- Floor of a serving robot's upper body. It passes the tray frames' weight to four posts below.
- Datum: robot centre, y rearward, mm.
- Posts below, M6 threads: (±143, −168), (±192, 59), (±192, 129). Cables rise through the rear posts, in a 10 × 58 space at (±192, 94).
- Frame feet above, M6 screws from above: (±25, ±229), (±72, ±190).
- M4 screws from above: cover (±130, ±120), skin brackets (±220, ±20).
- Speakers firing down at (±124, −50), M3 screws 54 to either side.
- A 70 mm round scanner below (0, 0) must lift out upward.
- Stiffening tubes, 25 wide, are welded below at x ±52 and across the top at y 150.
- The skin's inside, at the deck's underside: half width 229, front −248, rear 266.
- Load: 640 N down, plus 55 N m from a push at the top.
- Dry, indoors. 1,500 a year.

Everything here is a hole pattern in one plane, and tubes are welded on, so the deck is a flat laser-cut plate of S235, powder coated after welding. At 4 mm it holds M3 and M4 threads directly. M6 would get only four turns, so the frame screws go into clinch nuts in 8.7 mm holes. The nuts' 11 mm bodies fit on either side of the tubes, 2 mm clear at the closest.

The plate is not asked to be stiff alone: the rear frame screws lie 61 to 100 mm behind the last post screws, and the tubes carry that overhang. The scanner's hole is 78 mm, which just fits the 79 mm between the tubes and leaves 4 mm all round the scanner. Seven slots of 5 × 30 mm let out each speaker's sound. The edge stays 1 mm inside the skin at the closest.

The model, in build123d:

```python
"""Body deck."""

import math
from build123d import *

SIDES = (1, -1)
FRONT, REAR = -1, 1
WALL = 3
M6_CLEAR = 6.6
HALF_WIDTH, SIDE_CROWN = 245, 2000
PLAN_END = {FRONT: (264, 800, 100), REAR: (282, 480, 115)}  # reach, crown, corner
LIDAR_D = 70
POST_X = 143
POST_Y = -168
FLAT_POST_X = 192
FLAT_POST_Y = 94
FLAT_POST_W = 14
FLAT_POST_PITCH = 70
BELT_INSET = 11
DECK_Z, DECK_T = 262, 4
DECK_TOP = DECK_Z + DECK_T
LUG_Y = 20
LUG_HOLE = 11
FLOOR_SCREWS = [(a * 130, b * 120) for a in SIDES for b in SIDES]
CLINCH_D = 8.7
SPEAKER_X, SPEAKER_Y, SPEAKER_PITCH = 124, -50, 108
FOOT_SCREWS = [(s * x, y) for s in SIDES for x, y in ((25, 229), (72, 190))]


def tan(degrees):
    return math.tan(math.radians(degrees))


def contour(points, inset=0):
    """A closed outline through (u, v) or (u, v, corner radius), moved inward by inset."""
    spots = [Vector(p[0], p[1]) for p in points]
    hand = math.copysign(1, sum(a.cross(b).Z for a, b in zip(spots, spots[1:] + spots[:1])))
    corners = []
    for k, p in enumerate(spots):
        a, b = (p - spots[k - 1]).normalized(), (spots[(k + 1) % len(spots)] - p).normalized()
        turn = math.atan2(a.cross(b).Z, a.dot(b))
        tip = p + Vector(-a.Y - b.Y, a.X + b.X) * (hand * inset / (1 + a.dot(b)))
        r = max(points[k][2] - inset * math.copysign(1, turn * hand), 0.3) if len(points[k]) > 2 else 0
        leg = r * math.tan(abs(turn) / 2)
        corners.append((tip - a * leg, tip + (b - a).normalized() * (r / math.cos(turn / 2) - r) if r else None, tip + b * leg))
    edges = []
    for (start, mid, end), after in zip(corners, corners[1:] + corners[:1]):
        if mid is not None:
            edges.append(Edge.make_three_point_arc(start, mid, end))
        if (after[0] - end).length > 1e-6:
            edges.append(Edge.make_line(end, after[0]))
    return Wire(edges)


def oblong(w, h, r=0, u=0, v=0):
    return [(u + a * w / 2, v + b * h / 2, r)[: 3 if r else 2] for a, b in ((1, -1), (1, 1), (-1, 1), (-1, -1))]


def corner_centre(end):
    reach, crown, r = PLAN_END[end]
    a, b = Vector(HALF_WIDTH - SIDE_CROWN, 0), Vector(0, end * (reach - crown))
    span, way = (b - a).length, (b - a).normalized()
    along = ((SIDE_CROWN - r) ** 2 - (crown - r) ** 2 + span**2) / (2 * span)
    return a + way * along + Vector(-way.Y, way.X) * (end * math.sqrt((SIDE_CROWN - r) ** 2 - along**2))


def plan(inset, draft=0):
    """The base's outline from above, moved inward; with draft, its sides run straight into the middle seam."""
    marks = {}
    for end, (reach, crown, r) in PLAN_END.items():
        centre = corner_centre(end)
        to_side, to_end = (centre - Vector(HALF_WIDTH - SIDE_CROWN, 0)).normalized(), (centre - Vector(0, end * (reach - crown))).normalized()
        marks[end] = [centre + way * (r - inset) for way in (to_side, (to_side + to_end).normalized(), to_end)]
    left = [*marks[FRONT][::-1], Vector(HALF_WIDTH - inset, 0), *marks[REAR]]
    ring = [*left, Vector(0, PLAN_END[REAR][0] - inset), *[Vector(-p.X, p.Y) for p in left[::-1]], Vector(0, inset - PLAN_END[FRONT][0]), left[0]]
    arcs = [[Edge.make_three_point_arc(*ring[k : k + 3])] for k in range(0, 16, 2)]
    for k, side in ((1, 1), (5, -1)) if draft else ():
        run, (start, _, end) = (SIDE_CROWN - inset) * tan(draft), ring[2 * k : 2 * k + 3]
        at = lambda y: Vector(side * on_side(y, inset)[0].X, side * y)
        seam = Vector(side * (on_side(run, inset)[0].X + run * tan(draft)), 0)
        arcs[k] = [Edge.make_three_point_arc(start, at(-1.3 * run), at(-run)), Edge.make_line(at(-run), seam), Edge.make_line(seam, at(run)), Edge.make_three_point_arc(at(run), at(1.3 * run), end)]
    return Wire([edge for arc in arcs for edge in arc])


def on_side(y, inset):
    """A point of the plan's left side, and the way out of it."""
    out = Vector(math.sqrt((SIDE_CROWN - inset) ** 2 - y**2), y)
    return Vector(HALF_WIDTH - SIDE_CROWN, 0) + out, out.normalized()


UP = Vector(0, 0, 1)


def lug_seat(end, side):
    """The heel of a lug, on the deck and against the drafted inside of the belt; x points inward."""
    inset = BELT_INSET + WALL
    run = (SIDE_CROWN - inset) * tan(1)
    x = on_side(run, inset)[0].X + (run - LUG_Y) * tan(1) - 0.05
    return Plane((side * x, end * LUG_Y, DECK_TOP), x_dir=Vector(-side, -end * tan(1)), z_dir=UP)


BELT_SCREWS = {end: [tuple(lug_seat(end, s).from_local_coords((LUG_HOLE, 0, 0)))[:2] for s in SIDES] for end in (FRONT, REAR)}
DECK_NUTS = [(x, end * y) for end in (FRONT, REAR) for x, y in FOOT_SCREWS]
POST_SCREWS = [(s * POST_X, POST_Y) for s in SIDES] + [(s * FLAT_POST_X, FLAT_POST_Y + k * FLAT_POST_PITCH / 2) for s in SIDES for k in SIDES]
SPEAKER_SCREWS = [(s * SPEAKER_X + k * SPEAKER_PITCH / 2, SPEAKER_Y) for s in SIDES for k in SIDES]
CABLE_WAYS = [oblong(FLAT_POST_W - 4, FLAT_POST_PITCH - 18, 3, s * FLAT_POST_X, FLAT_POST_Y) for s in SIDES]


def plate(outline, thickness, holes, windows=()):
    """A flat plate with round holes, given as {diameter: places}, and windows. Holes of 3 and 4 mm are tapped M3 and M4, and drawn at the thread's full diameter."""
    with BuildPart() as part:
        with BuildSketch():
            add(outline)
            for d, spots in holes.items():
                with Locations(*spots):
                    Circle(d / 2, mode=Mode.SUBTRACT)
            for window in windows:
                add(Face(contour(window)), mode=Mode.SUBTRACT)
        extrude(amount=thickness, dir=UP)
    return part.part


holes = {3: SPEAKER_SCREWS, 4: FLOOR_SCREWS + BELT_SCREWS[FRONT] + BELT_SCREWS[REAR], CLINCH_D: DECK_NUTS, M6_CLEAR: POST_SCREWS, LIDAR_D + 8: [(0, 0)]}  # the lidar lifts out through the middle
vents = [oblong(5, 30, 2.5, s * SPEAKER_X + k * 11, SPEAKER_Y) for s in SIDES for k in range(-3, 4)]

result = plate(Face(plan(BELT_INSET + WALL + 3)), DECK_T, holes, CABLE_WAYS + vents)
```
